- Job: stiffen the front bulkhead of a small robot's chassis behind the pin that carries its front suspension. One piece stands on each side of the pin.
- Datum: the floor's top, at the bulkhead's rear face, on the centre line.
- Bulkhead: 5 mm steel plate. The pin's axis is 83 mm up, in a 50 mm hole.
- Above: a 5 mm steel strip, 40 mm deep, with its underside 206 mm up.
- Behind: a battery, its front 36 mm from the bulkhead.
- Load: 6.3 kN upwards on the pin when the robot's tools snag, 81 mm ahead of the bulkhead's mid-plane, so about 510 N m for the pair.
- Environment: inside a drained tub, damp.
- Quantity: 120 a year.

The pin tries to bend the bulkhead between floor and top strip. A point moment 83 mm up a 206 mm span leaves 510 × 123/206 = 305 N m in the longer part.

A plain upright plate on edge resists this best. I make it 206 mm high to meet floor and strip, 32 mm deep and 5 mm thick. The depth leaves 4 mm to the battery. Two such plates have a section modulus of 2 × 5 × 32²/6 = 1,707 mm³, so they see 179 MPa even if the bulkhead is ignored. S355 carries that with a factor of about two.

It is a laser-cut rectangle, welded to bulkhead, floor and strip, and powder coated with the chassis. It needs no holes or folds.

The part in CadQuery (millimetres):

```python
"""Bulkhead rib. x = 0 is the middle of its thickness, which stands 40 to the left or right of the chassis's centre line."""

import cadquery as cq

TUB_Z = 360
TUB_TOP = 575
TUB_T = 2
TUB_H = TUB_TOP - TUB_Z
BULKHEAD_T = 5
FRONT_RIB_W = 32


def make_bulkhead_rib():
    height = TUB_H - 2 * TUB_T - BULKHEAD_T
    return cq.Workplane("XY").box(BULKHEAD_T, FRONT_RIB_W, height, centered=(True, False, False))


result = make_bulkhead_rib()
```
